- Turns a lead screw that sets the strength of a wearable lifting aid.
- Datum: the lead screw's axis, at the shoulder where its thread ends.
- Journal: 3.97 mm, with 8.25 mm free from the shoulder to the next bearing's flange.
- Motor shaft: parallel, 15 mm away. It turns at the same speed as the screw, and its gear will be cut with the same teeth. That gear's toothed part must line up with this one, at the end away from the shoulder.
- Torque: 6.4 N mm running, 11.8 N mm at start, about 960 rpm, both ways, for a second at a time.
- Must come off the journal for repair.
- Enclosed, lightly greased.
- Annual need: 20.

Equal speeds at 15 mm centres mean two equal gears of 15 mm pitch diameter. Module 0.5 gives 30 teeth, enough to run smoothly without undercut. The force on a tooth is only 11.8/7.5 = 1.6 N, so the finest easily cut tooth will do, and free-cutting brass is strong enough. The blank is turned and reamed, then hobbed.

The teeth are 4.1 mm wide, with a 9 mm hub 4 mm long beside them. Together they fill 8.1 of the 8.25 mm on the journal, so shoulder and bearing flange hold the gear endways with 0.15 mm to spare. The hub faces the shoulder, which puts the teeth at the far end.

A radial M2 set screw in the hub drives the journal and can be undone. The hub's wall gives it 2.5 mm of thread. Each tooth is thinned by 0.05 mm, so that the pair doesn't bind if the centres come out slightly close.

CAD program (CadQuery, mm):

```python
"""Screw gear."""

import math
import cadquery as cq

JOURNAL_D = 4
MODULE = 0.5
TEETH = 30
BACKLASH = 0.05
GEAR_HUB_D = 9
GEAR_HUB_L = 4
GEAR_W = 4.1


def polar(radius, angle):
    return radius * math.cos(math.radians(angle)), radius * math.sin(math.radians(angle))


bore = JOURNAL_D

pitch_r, pressure = MODULE * TEETH / 2, math.radians(20)
base, root, tip = pitch_r * math.cos(pressure), pitch_r - 1.25 * MODULE, pitch_r + MODULE


def half(radius):
    angle = math.acos(min(base / radius, 1))
    return math.degrees((math.pi * MODULE / 2 - BACKLASH) / (2 * pitch_r) + math.tan(pressure) - pressure - math.tan(angle) + angle)


toothed = cq.Workplane("XY", origin=(0, 0, GEAR_HUB_L)).moveTo(*polar(root, -half(base)))
for tooth in (k * 360 / TEETH for k in range(TEETH)):
    toothed = (
        toothed
        .lineTo(*polar(base, tooth - half(base)))
        .threePointArc(polar(pitch_r, tooth - half(pitch_r)), polar(tip, tooth - half(tip)))
        .lineTo(*polar(tip, tooth + half(tip)))
        .threePointArc(polar(pitch_r, tooth + half(pitch_r)), polar(base, tooth + half(base)))
        .lineTo(*polar(root, tooth + half(base)))
        .lineTo(*polar(root, tooth + 360 / TEETH - half(base)))
    )
toothed = toothed.close().extrude(GEAR_W)

gear = (
    cq.Workplane("XY")
    .circle(GEAR_HUB_D / 2)
    .extrude(GEAR_HUB_L)
    .union(toothed)
    .faces(">Z")
    .workplane(origin=(0, 0, 0))
    .hole(bore)
)

# M2 for the set screw
set_screw = cq.Workplane("ZX", origin=(0, 0, GEAR_HUB_L / 2)).circle(2 / 2).extrude(GEAR_HUB_D)

result = gear.cut(set_screw)
```
